Two upright steel cheeks carry the tilting head of a welding machine. This part stiffens the inside corner between a cheek and its foot.

- The cheek is 15 mm thick. Its foot is 40 mm wide and 14.5 mm thick, and lies against the cheek's inner face with both undersides level. Both are weldable mild steel.
- A spring in the head's drag pushes the cheek outward with 450 N, 168 mm above the underside. Cheek and foot are 160 mm long; the push is 20 mm from one end, and the gusset stands 50 mm from the other.
- The lower end of a motor, 76 mm across, hangs between the cheeks. It comes within 25 mm of the cheek's face, and no lower than 40 mm above the foot.
- The underside is ground square to the cheek after welding, and must stay square.
- One for each of two cheeks, 120 a year.

The spring's moment at the underside is 450 × 0.168 = 76 N m, and it tries to open the corner. The foot alone resists it over 14.5 mm of height, which means a couple of about 5.2 kN. A gusset 45 mm high lengthens that arm to 59.5 mm where it stands, and the couple would fall to about 1.3 kN if it took the whole moment. It stands 90 mm along the cheek from the push, so it takes only a part, and the bead between cheek and foot near the spring has to manage without it. Even if just 40 mm of that bead carried all 5.2 kN, that would be 130 N per mm, or about 43 MPa in a throat of 3 mm, which mild steel bears easily.

It is laser-cut from 8 mm S235, which welds readily to both neighbours. The base is 30 mm long, so it stays on the 40 mm foot with room for a bead at its end. The slope leaves only about 8 mm of width where the motor begins, well inside the 25 mm gap.

Both tips end in 5 mm lands rather than points, which would burn away under the arc. The inner corner is left square, so the bead between cheek and foot stops on either side of it.

CAD program (FreeCAD, mm):

```python
"""Gusset, drawn lying flat: x runs from the cheek's face along the foot, and y up the cheek from the foot's top."""

import FreeCAD as App
import Part
from FreeCAD import Vector

GUSSET_T = 8
GUSSET_W = 30
GUSSET_H = 45
GUSSET_LAND = 5


def prism(points, amount):
    outline = Part.makePolygon([Vector(x, y, 0) for x, y in points + points[:1]])
    return Part.Face(outline).extrude(Vector(0, 0, amount))


gusset = prism([(0, 0), (GUSSET_W, 0), (GUSSET_W, GUSSET_LAND), (GUSSET_LAND, GUSSET_H), (0, GUSSET_H)], GUSSET_T)

result = gusset
Part.show(result)
```
